- Closes the housing of a robot's motor controller, in clean indoor air.
- The housing is a U of 1.5 mm sheet: a back, with front and rear walls 60 mm deep. It is 95 mm long outside and 157 mm high; the outer side, top and bottom are open. Datum: front wall's outer face and lower edge.
- Each end wall has 3.4 mm holes for M3 screws, 16 mm in from the open side, at heights of 20 and 137 mm.
- A cable gland, M16, enters the open side 28 mm from the front and 127 mm up.
- The controller stands on the back. Beside the end walls, the outer 33 mm are free; it leaves 8 mm free at the bottom and 19 mm at the top.
- It needs air through the box, and the cover comes off for service.
- 60 a year.

Three open sides call for one bent piece: an outer wall with a top and a bottom flange that reach back to the controller's mounting wall. Two further lips, 25 mm deep, fold in beside the housing's end walls and take the screws.

The lips have 0.3 mm of room at each end, so ordinary bending errors don't stop the cover from sliding in. Clinch nuts sit in their 4.2 mm holes, because 1.5 mm sheet is too thin for a good M3 thread. The screws then go in from outside, with nothing loose inside.

Top and bottom flanges stop 5.8 mm short of the housing's ends. The bends therefore don't run into each other at the corners, and nothing needs welding.

Two slots, 36 x 4 mm, in each flange let air cross the box. A 16.2 mm hole takes the gland.

5052 aluminium bends without cracking at an inner radius equal to its 1.5 mm thickness.

The part in CadQuery (millimetres):

```python
"""Box cover.

The housing's front wall has its outer face at y = 0; the housing's lower edge is at z = -73 and its open side at x = -107.
"""

import cadquery as cq

SHEET_T = 1.5  # also the inner radius of its bends
BOX_X, BOX_W, BOX_L, BOX_LOW, BOX_TOP, BOX_LIP = -47, 60, 95, -73, 84, 25
BOX_SCREW_X = -91
BOX_SCREW_Z = (64, -53)
BOX_LIP_PLAY = 0.3  # a side, between the cover's lips and the housing's end walls
BOX_VENTS, BOX_VENT_L, BOX_VENT_W = (25, 50), 36, 4
LINK_GLAND = (28, 54)


def block(low, high, bends, r):
    """A box between two corners, its edges along the axis bends rounded on the -x side."""
    size = [b - a for a, b in zip(low, high)]
    return cq.Workplane("XY", origin=low).box(*size, centered=False).edges(f"|{bends} and <X").fillet(r)


BOX_OUT = BOX_X - BOX_W
BOX_SCREWS = [(BOX_SCREW_X, z) for z in BOX_SCREW_Z]
LIPS_Y = (SHEET_T + BOX_LIP_PLAY, BOX_L - SHEET_T - BOX_LIP_PLAY)

inset, reach = LIPS_Y[0] + 2 * SHEET_T + 1, BOX_X - SHEET_T - 0.5

# the web with the flanges at the top and bottom
flanges = block(
    (BOX_OUT, inset, BOX_LOW), (reach, BOX_L - inset, BOX_TOP), "Y", 2 * SHEET_T
).cut(block(
    (BOX_OUT + SHEET_T, inset, BOX_LOW + SHEET_T), (reach, BOX_L - inset, BOX_TOP - SHEET_T), "Y", SHEET_T
))

# the web with the lips at the front and rear
lips = block(
    (BOX_OUT, LIPS_Y[0], BOX_LOW + inset), (BOX_OUT + BOX_LIP, LIPS_Y[1], BOX_TOP - inset), "Z", 2 * SHEET_T
).cut(block(
    (BOX_OUT + SHEET_T, LIPS_Y[0] + SHEET_T, BOX_LOW + inset),
    (BOX_OUT + BOX_LIP, LIPS_Y[1] - SHEET_T, BOX_TOP - inset), "Z", SHEET_T
))

vents = (
    cq.Workplane("XY", origin=(0, 0, BOX_LOW))
    .pushPoints([(BOX_X - BOX_W / 2 + 4, y) for y in BOX_VENTS])
    .slot2D(BOX_VENT_L, BOX_VENT_W)
    .extrude(BOX_TOP - BOX_LOW)
)
screws = (
    cq.Workplane("XZ", origin=(0, LIPS_Y[1], 0))
    .pushPoints(BOX_SCREWS)
    .circle(4.2 / 2)
    .extrude(LIPS_Y[1] - LIPS_Y[0])
)
gland = (
    cq.Workplane("YZ", origin=(BOX_OUT, 0, 0))
    .center(*LINK_GLAND)
    .circle(16.2 / 2)
    .extrude(SHEET_T)
)

result = flanges.union(lips).cut(vents).cut(screws).cut(gland)
```
